- This piece turns the corner between a robot's elbow drive and its forearm, which stands square to the elbow axis.
- Datum: z is the elbow axis, z = 0 the drive's output face, with the upper arm on the +z side.
- Drive flange: 98.96 mm across, from z = -8 to 5. Ten radial M4 at z = -1.5; a 3 mm pin stands 2.5 mm out of its rim toward the forearm.
- The upper arm's front face is at z = 6 and turns against this piece. A rubber band, 1.5 mm thick and 110 mm outside, covers the gap and the screws.
- Forearm: axis at z = -88; spigot 80.96 mm across and 22 long; its shoulder rests at x = 108. Ten radial M4, 11 mm from that shoulder, under a 24 mm wide band, 92 mm outside.
- A cable bundle passes from flange to forearm and must stay reachable from the -z end, under a 110 mm cover with four M3 on a 95 mm circle and 6.2 mm pegs.
- Torque up to 180 N m. Dust, splashes, knocks.
- 1,000 a year.

Two sockets at right angles, with room for cables between them, make a hollow elbow. Behind the forearm's mouth the hollow widens from 78 to 99 mm as cast, so a steel core could not be drawn out. I cast it in A356 round a sand core.

- The barrel is 110 mm across with a 4.5 mm wall and ends at z = -148, where the cover closes it.
- The flange socket is bored to 99 mm, with a floor at z = -8 for the flange to stop on. A notch takes the pin, so the joint goes together at one angle only.
- The forearm socket is 81 mm and 22.5 deep. The spigot clears its floor by 0.5 mm and seats on the face.
- Both socket walls are 4 mm, enough to sink M4 countersunk heads flush under the bands.
- At 180 N m each flange screw carries 180 / (10 × 0.0495) = 364 N.
- The neck tapers from 108 to 91 mm toward the slimmer forearm.

The part in build123d (millimetres):

```python
"""Elbow corner."""

from math import radians, tan
from types import SimpleNamespace as Sizes
from build123d import *

UPPER_ARM = 460
FOREARM = 360
ARM_OFFSET = 162  # the upper arm's plane, beside the base axis
WRIST_OFFSET = 102
FORE_SETBACK = 16  # the forearm's plane lies behind the base axis, so that the last wrist cap swings past it
GAP = 0.5  # between links that turn on each other
LEAD_IN = 0.5
STOCK = 1.5  # on cast faces that are machined
OVERRUN = 6  # cast bodies run on past their machined ends
CORE_PRINT, CAST_FILLET = 22, 2
APPROACH = 0.2  # holes start clear of their face
CLEARANCE = {2.5: 2.9, 3: 3.4, 4: 4.5, 5: 5.5, 6: 6.6, 8: 9}
COUNTERSINK = {3: 7.1, 4: 9.4}
PIN_D = 3
PIN_HOLE = 3.1
PILLAR_START = 60
PORT_SIDE, TUBE_SIDE, MOTOR_SIDE = 0, 120, 240  # the three groups of plugs between the pillars
PILOT_LEN = 2
RACE_PROUD = 3
BOARD_T = 1.6
READ_GAP = 0.5
SHIM_T = 0.8
WASHER_ROOM = 1
TUBE_FLAT = 0.5
TUBE_PROUD = 1
POST_W = 6
BOARD_PLAY = 0.1
BEARINGS = {6805: (25, 37, 7, 28.8), 6803: (17, 26, 5, 19.9), 6701: (12, 18, 4, 14)}  # bore, outside, width, and where the rings part
LARGE = Sizes(
    name="Large", nose=6, flange_t=8, socket_wall=4, rebate=13, radial_screw=(4, 12), radial_count=10,
    gear_d=98, gear_nose_d=82, roller_pcd=70, roller=3.5, race_bore=32, race_w=18, gear_flange_z=26, spline_z=34, gear_len=48,
    pitch_d=64, gear_pilot_d=67, cam_w=12, gear_pcd=90, gear_screw=(4, 40), gear_screws=12, out_pcd=54, out_screw=(6, 20),
    plate_t=6, carrier_flange_t=4, ledge_t=8, carrier_d=82, rear_wall_t=9, o_ring=73,
    stator_d=76, stator_bore=47, stack=25, end_turn=5, rotor_d=46, rotor_bore=28,
    bearing_name=6805, seal=(25, 32, 4), nose_seal=(22, 28, 4), hub_d=43, shaft_bore=20, collar_d=32, flat=11.4,
    fixed_bearing=True, cam_pitch=1, cam_nut_af=30, cam_nut_t=4, hub_screw=(3, 8),
    brake_d=66, brake_len=18, brake_pcd=56, brake_start=PILLAR_START, brake_screw=(3, 20), brake_sink=3.5, brake_flat=29, sleeve_d=30, sleeve_af=28, lead_slot=16,
    hub_t=8.5, web_t=3, ring_d=42, ring_bore=30, ring_t=2, head_t=2.5, tube_d=19, tube_bore=13.5, tube_bearing_name=6803, hub_bore=16, nut_af=19, nut_t=3,
    pillar_pcd=73, pillar_thread=3, pillar_len=32, pillar_af=5.5, pillar_stud=6,
    board_d=84, board_bore=22, port_flat=39, motor_flat=39, upper_len=28, bracket_screw=(3, 8), unit_len=180,
    plugs={"J1": (PORT_SIDE, 28, -12.5), "J2": (PORT_SIDE, 28, 8), "J3": (TUBE_SIDE, 28, -12.8), "J4": (TUBE_SIDE, 31, 3.5), "J5": (MOTOR_SIDE, 28.5, 0), "J6": (MOTOR_SIDE, 28.5, -17.5),
           "J7": (TUBE_SIDE, 28, 16.5), "J8": (MOTOR_SIDE, 28.5, -10.2)})
SMALL = Sizes(
    name="Small", nose=4, flange_t=5, socket_wall=3, rebate=8.5, radial_screw=(3, 8), radial_count=8,
    gear_d=70, gear_nose_d=57, roller_pcd=46, roller=2.8, race_bore=24, race_w=12, gear_flange_z=18, spline_z=22, gear_len=30,
    pitch_d=43, gear_pilot_d=48, cam_w=8, gear_pcd=63.5, gear_screw=(3, 25), gear_screws=8, out_pcd=34, out_screw=(3, 10),
    plate_t=4, carrier_flange_t=4, ledge_t=6, carrier_d=56, rear_wall_t=7, o_ring=53,
    stator_d=50, stator_bore=31, stack=13, end_turn=3.5, rotor_d=30, rotor_bore=19.5,
    bearing_name=6803, seal=(17, 23, 3), nose_seal=(15, 21, 3), hub_d=30, shaft_bore=13, collar_d=22, flat=7.5,
    fixed_bearing=False, cam_pitch=0.75, cam_nut_af=19, cam_nut_t=3, hub_screw=(2.5, 6),
    brake_d=43, brake_len=13, brake_pcd=36, brake_start=PILLAR_START, brake_screw=(2.5, 16), brake_sink=2.5, brake_flat=17.5, sleeve_d=20.5, sleeve_af=19, lead_slot=12,
    hub_t=7, web_t=2.5, ring_d=28, ring_bore=20, ring_t=1.5, head_t=1.5, tube_d=12, tube_bore=8.5, tube_bearing_name=6701, hub_bore=11, nut_af=14, nut_t=2.5,
    pillar_pcd=49, pillar_thread=2.5, pillar_len=24, pillar_af=4.5, pillar_stud=5,
    board_d=66, board_bore=14, port_flat=27, motor_flat=30, upper_len=22, bracket_screw=(2.5, 6), unit_len=124,
    plugs={"J1": (PORT_SIDE, 20, -8.5), "J2": (PORT_SIDE, 20, 7.5), "J3": (TUBE_SIDE, 24.5, -3), "J4": (TUBE_SIDE, 23, 10), "J5": (MOTOR_SIDE, 21, 0), "J6": (MOTOR_SIDE, 21, -12)})
LARGE.wiring = Sizes(bus="AWG14", plug="MR60", phase="AWG18", bundle=5.5, plug_h=20, lead_pitch=2.4, motor_way=45,
                     motor_len=100, brake_len=67, tube_tails=(28, 35), port_tails=(42, 30))
SMALL.wiring = Sizes(bus="AWG16", plug="MR30", phase="AWG22", bundle=4.8, plug_h=10, lead_pitch=1.7, motor_way=33,
                     motor_len=74, brake_len=52, tube_tails=(17, 28), port_tails=(32, 27))
HEAVY = Sizes(**vars(LARGE) | dict(
    name="Shoulder", gear_d=122, gear_nose_d=102, roller_pcd=88, roller=4.5, race_bore=48, race_w=20, gear_flange_z=30, spline_z=40, gear_len=57,
    pitch_d=81, gear_pilot_d=90, cam_w=15, gear_pcd=112, gear_screw=(5, 45), out_pcd=70, o_ring=96, brake_d=76, brake_pcd=62, brake_start=40, unit_len=189))
for _d in (LARGE, HEAVY, SMALL):
    _d.bearing, _d.tube_bearing = BEARINGS[_d.bearing_name], BEARINGS[_d.tube_bearing_name]
    _d.port_z = _d.nose - GAP
    _d.rim_z = _d.port_z - GAP
    _d.radial_z = (_d.rim_z - _d.flange_t) / 2
    _d.race_d = _d.roller_pcd - 2
    _d.cup_z = _d.race_w - RACE_PROUD
    _d.cam_z = _d.gear_len - _d.cam_w
    _d.cam_thread_z, _d.cam_thread_end = _d.cam_z - _d.cam_nut_t - 1, _d.cam_z + _d.cam_pitch
    _d.carrier_z = _d.gear_len + _d.plate_t
    _d.ledge_z = _d.carrier_z + _d.carrier_flange_t
    _d.seal_z = _d.gear_len + PILOT_LEN
    _d.front_floor_z = _d.seal_z + _d.seal[2] + 1
    _d.front_bearing_z = _d.front_floor_z + WASHER_ROOM * _d.fixed_bearing
    _d.stack_z = _d.front_bearing_z + _d.bearing[2] + 1
    _d.rear_bearing_z = _d.stack_z + _d.stack + _d.bearing[2]
    _d.hub_z = _d.rear_bearing_z + _d.bearing[2]
    _d.washer_z = _d.front_floor_z if _d.fixed_bearing else _d.hub_z
    _d.brake_z = _d.rear_bearing_z + _d.rear_wall_t
    _d.board_z = _d.brake_z + _d.pillar_len
    _d.board_top = _d.board_z + BOARD_T
    _d.motor_ring_z = _d.board_z - _d.head_t - READ_GAP - _d.ring_t
    _d.output_ring_z = _d.board_top + _d.head_t + READ_GAP
    _d.tube_bearing_z = _d.motor_ring_z + _d.ring_t - _d.tube_bearing[2]
    _d.hub_screw_z = _d.motor_ring_z - _d.hub_t + _d.hub_screw[0] - GAP
    _d.shim_z = _d.output_ring_z - SHIM_T
    _d.nut_z = _d.output_ring_z + _d.ring_t + _d.web_t
    _d.tube_end = _d.nut_z + _d.nut_t + TUBE_PROUD
    _d.bracket_z = _d.board_top + _d.upper_len
    _d.post_r = _d.port_flat - POST_W / 2
    _d.pillar_hole = _d.pillar_thread + 2 * BOARD_PLAY
    _d.track_r = (_d.ring_d + _d.ring_bore) / 4
    _d.shaft_end_d = _d.bearing[0] - 1
    _d.tube_seat_d = _d.tube_d - 1
    _d.hub_flat = _d.hub_bore / 2 - TUBE_FLAT
COVER_H = 10
COVER_SCREW = (3, 10)
BOSS_D = 9
GASKET_GAP = 1.35
CAP_SLANT = 17
CAP_SEAM = 33
CAP_SCREW = (2.5, 25)
COVER = Sizes(slant=0, inset=7.5, screw=COVER_SCREW, pad_d=6.2, seat_d=6.5, seat_depth=1, boss_len=12, boss_fillet=CAST_FILLET)
CAP = Sizes(slant=CAP_SLANT, inset=5.5, screw=CAP_SCREW, pad_d=5, seat_d=5.2, seat_depth=2, boss_len=9, boss_fillet=1.2)
BAND_T = 1.5
ARM_BAND_W = 24
ARM_SPIGOT = 22
ARM_SCREW = (4, 10)  # its tip stays inside the spigot's wall, off the wires
DRAFT = 1
BASE = Sizes(drive=LARGE, r=70, wall=4, side=75, neck_r=69.5, blend=2.5, lid=COVER, cover_screws=6, cover_start=30)
BASE.reach = ARM_OFFSET - BASE.side - GAP
SHOULDER = Sizes(**{**vars(BASE), "drive": HEAVY, "reach": 110}, band_r=70, arm_screws=12)
ELBOW = Sizes(drive=LARGE, r=55, wall=4, side=84, neck_r=54.5, blend=8, lid=COVER, cover_screws=4, cover_start=45, reach=UPPER_ARM - SHOULDER.reach, flare=36)
CORNER = Sizes(drive=LARGE, r=ELBOW.r, wall=4.5, neck_r=54, blend=4, lid=COVER, cover_screws=4, cover_start=45, reach=108, band_r=46, arm_screws=10, back=60)
WRIST = Sizes(drive=SMALL, r=40, wall=3.5, side=46, neck_r=39.5, blend=3.5, lid=CAP, cover_screws=3, cover_start=PILLAR_START)
WRIST.reach = WRIST_OFFSET - WRIST.side - GAP
FORE = Sizes(**{**vars(WRIST), "neck_r": 38, "side": WRIST.side + FORE_SETBACK, "reach": FOREARM - CORNER.reach}, flare=26)
for _h in (BASE, SHOULDER, ELBOW, WRIST, FORE):
    _h.axis_z = _h.drive.nose + _h.side
    _h.rear_z = _h.drive.unit_len - COVER_H - GASKET_GAP if _h.lid is COVER else _h.axis_z + CAP_SEAM
CORNER.axis_z = ELBOW.axis_z - ARM_OFFSET - FORE_SETBACK
CORNER.rear_z = CORNER.axis_z - CORNER.back
SOCKET_STEP = 2.5  # the shoulder that a spigot stops on


def bevel(size):
    return chamfer, size


def radius(size):
    return fillet, size


LEAD = bevel(LEAD_IN)
UP, DOWN = (Align.CENTER, Align.CENTER, Align.MIN), (Align.CENTER, Align.CENTER, Align.MAX)
FLIP = Rot(180, 0, 0)


def lean(height, angle=DRAFT):
    return height * tan(radians(angle))


def half_section(corners, frame=Location()):
    """Half a section about the frame's z axis, through corners (r, z) or (r, z, bevel or radius)."""
    with BuildSketch() as sketch:
        with BuildLine():
            Polyline(*[corner[:2] for corner in corners], close=True)
        make_face()
        for r, z, (finish, size) in (corner for corner in corners if len(corner) == 3):
            finish(sketch.vertices().sort_by_distance((r, z, 0))[0], size)
    return frame * Plane.XZ.location * sketch.sketch


def on_circle(pcd, z, count, start=0, turn=Location()):
    """Places on a bolt circle, their z along the axis."""
    return [Rot(0, 0, start + 360 * k / count) * Pos(pcd / 2, 0, z) * turn for k in range(count)]


def round_about(r, z, count, start=0):
    """Places on a cylinder, their z pointing outward."""
    return on_circle(2 * r, z, count, start, Rot(0, 90, 0))


def drill(places, d, depth):
    with Locations(*[place * Pos(0, 0, APPROACH) for place in places]):
        Cylinder(d / 2, depth + APPROACH, align=DOWN, mode=Mode.SUBTRACT)


def countersink(places, d, depth):
    drill(places, CLEARANCE[d], depth)
    with Locations(*[place * Pos(0, 0, APPROACH) for place in places]):
        Cone(d / 2, COUNTERSINK[d] / 2 + APPROACH, (COUNTERSINK[d] - d) / 2 + APPROACH, align=DOWN, mode=Mode.SUBTRACT)


def socket_r(r, d):
    return r - BAND_T - d.socket_wall


def radial_places(r, d):
    return round_about(r, d.radial_z, d.radial_count, 180 / d.radial_count)


def cover_places(h, z=0):
    return on_circle(2 * (h.r - h.lid.inset), z, h.cover_screws, h.cover_start)


def seat_places(h, above=0):
    """On the floors of the seats for the lid's spigots, z along the barrel and pointing out."""
    if h.lid is COVER:
        return [rear_frame(h) * place for place in cover_places(h, above - COVER.seat_depth)]
    return [Pos(0, 0, lean(place.position.X, CAP_SLANT)) * place for place in cover_places(h, h.rear_z + above - CAP.seat_depth)]


def side_frame(h):
    """On the barrel's axis, z along the side port and x along the barrel's +z, which in the corner points to the drive, away from the cover."""
    return Plane((0, 0, h.axis_z), x_dir=(0, 0, 1), z_dir=(1, 0, 0)).location


def side_axis(h):
    return Axis((0, 0, h.axis_z), (1, 0, 0))


def rear_frame(h):
    """On the face that takes the cover, z pointing out."""
    return Pos(0, 0, h.rear_z) * (FLIP if h is CORNER else Rot(0, -h.lid.slant, 0))


def arm_screw_places(h, r, along, count):
    return [side_frame(h) * place for place in round_about(r, along, count, 180 / count)]


def band_screw_places(h):
    return arm_screw_places(h, h.band_r - BAND_T, h.reach - ARM_SPIGOT / 2, h.arm_screws)


def barrel_ends(h):
    if h is CORNER:
        return h.rear_z, h.drive.port_z
    return h.drive.nose, h.rear_z + lean(h.r, h.lid.slant)


def tee_skin(h, neck):
    """A barrel and a neck of the given outline, blended where they meet."""
    low, high = barrel_ends(h)
    with BuildPart() as skin:
        with Locations(Pos(0, 0, low - OVERRUN) * Rot(0, 0, 180)):
            Cylinder(h.r, high - low + 2 * OVERRUN, align=UP)
        revolve(half_section([(0, 0), *neck, (0, neck[-1][1])], side_frame(h)), side_axis(h))
        fillet(skin.edges().filter_by(GeomType.BSPLINE), h.blend)
    return skin.part


def cast_ledge(h):
    """The web that carries the drive, cut back in the side port to let the wires by"""
    d, inside = h.drive, h.r - h.wall + 0.1
    bore, front, back = d.carrier_d / 2 - STOCK, d.ledge_z - STOCK, d.ledge_z + d.ledge_t
    rib = CAST_FILLET + 0.5
    with BuildPart() as ledge:
        revolve(half_section([(bore, front), (inside, front, radius(CAST_FILLET)), (inside, front - rib), (h.r - 0.6, front - rib), (h.r - 0.6, back + rib),
                              (inside, back + rib), (inside, back, radius(CAST_FILLET)), (bore, back)], Rot(0, 0, 180)), Axis.Z)
        if h.r > ELBOW.r:
            split(bisect_by=Plane.YZ.offset(d.gear_d / 2 + 2), keep=Keep.BOTTOM)
    return ledge.part


def cast_bosses(h):
    """The bosses for the lid's screws, under the rear face"""
    rear = Plane(rear_frame(h))
    with BuildPart() as bosses:
        with BuildSketch(Plane.XY.offset(h.rear_z)) as plan:
            Circle(h.r + BOSS_D)
            Circle(h.r - h.wall + 0.1, mode=Mode.SUBTRACT)
            with PolarLocations(h.r - h.lid.inset + BOSS_D / 2, h.cover_screws, h.cover_start):
                SlotCenterToCenter(BOSS_D, BOSS_D)
            fillet([max(flank.vertices(), key=lambda end: Vector(end).length) for flank in plan.edges().filter_by(GeomType.LINE)], h.lid.boss_fillet)
        extrude(amount=h.r, both=True)
        split(bisect_by=rear.offset(-h.lid.boss_len))
        split(bisect_by=rear.offset(STOCK), keep=Keep.BOTTOM)
    return bosses.part


def tee_room(h, barrel, neck):
    """The hollow of barrel and neck, round the ledge that carries the drive and the bosses for the cover."""
    with BuildPart() as room:
        revolve(half_section([(0, barrel[0][1]), *barrel, (0, barrel[-1][1])], Rot(0, 0, 180)), Axis.Z)
        revolve(half_section([(0, 0), *neck, (0, neck[-1][1])], side_frame(h)), side_axis(h))
        if h is not CORNER:
            add(cast_ledge(h), mode=Mode.SUBTRACT)
        add(cast_bosses(h), mode=Mode.SUBTRACT)
    return room.part


def collar(inside, bore, start, end):
    """The inside of a neck where it thickens for a socket."""
    way = 1 if end > start else -1
    return [(inside, start - way * (inside - bore + 4)), (bore, start - way * 3), (bore, end + way * CORE_PRINT)]


def corner_casting():
    h, d = CORNER, LARGE
    mouth, waist, inside = h.band_r - GAP, h.reach - ARM_BAND_W, h.r - h.wall
    barrel = [(inside, h.rear_z - CORE_PRINT), *collar(inside, socket_r(h.r, d) - SOCKET_STEP, -d.flange_t, d.port_z)]
    neck = [(h.neck_r - h.wall, 0), *collar(mouth - h.wall + GAP, socket_r(h.band_r, d) - STOCK, waist, h.reach)]
    return tee_skin(h, [(h.neck_r, 0), (mouth, waist), (mouth, h.reach + OVERRUN)]), tee_room(h, barrel, neck)


def cut_round(corners, frame=Location()):
    revolve(half_section(corners, frame), Axis(frame), mode=Mode.SUBTRACT)


def cut_socket_end(r, bore, face, rebate, depth, frame):
    """Faces a neck, with a rebate for the band outside and a socket inside."""
    cut_round([(0, face - depth), (bore, face - depth), (bore, face, LEAD), (r - BAND_T, face), (r - BAND_T, face - rebate),
               (r + 1, face - rebate), (r + 1, face + 2 * OVERRUN), (0, face + 2 * OVERRUN)], frame)


def cut_flange_fixing(r, d, frame=Location()):
    """Radial screw holes, and the notch for the flange's clocking pin."""
    countersink([frame * place for place in radial_places(r - BAND_T, d)], d.radial_screw[0], d.socket_wall + 1)
    with Locations(frame * Pos(r - BAND_T - d.socket_wall / 2, 0, d.radial_z - PIN_D / 2 - GAP)):
        Box(d.socket_wall + 2, PIN_HOLE, d.rebate, align=UP, mode=Mode.SUBTRACT)


def cut_flange_socket(h, frame):
    d = h.drive
    cut_socket_end(h.r, socket_r(h.r, d), d.port_z, d.rebate, d.port_z + d.flange_t, frame)
    cut_flange_fixing(h.r, d, frame)


def cut_arm_socket(h):
    cut_socket_end(h.band_r, socket_r(h.band_r, LARGE), h.reach, ARM_BAND_W, ARM_SPIGOT + GAP, side_frame(h))
    countersink(band_screw_places(h), ARM_SCREW[0], LARGE.socket_wall + 1)


def cut_cover_seat(h):
    with Locations(rear_frame(h)):
        Cylinder(h.r + 20, 50, align=UP, mode=Mode.SUBTRACT)
    drill(seat_places(h, h.lid.boss_len), h.lid.seat_d, h.lid.boss_len)
    drill(seat_places(h), h.lid.screw[0], h.lid.boss_len)


skin, room = corner_casting()
with BuildPart() as corner:
    add(skin)
    add(room, mode=Mode.SUBTRACT)
    cut_flange_socket(CORNER, Location())
    cut_cover_seat(CORNER)
    cut_arm_socket(CORNER)

result = corner.part
```
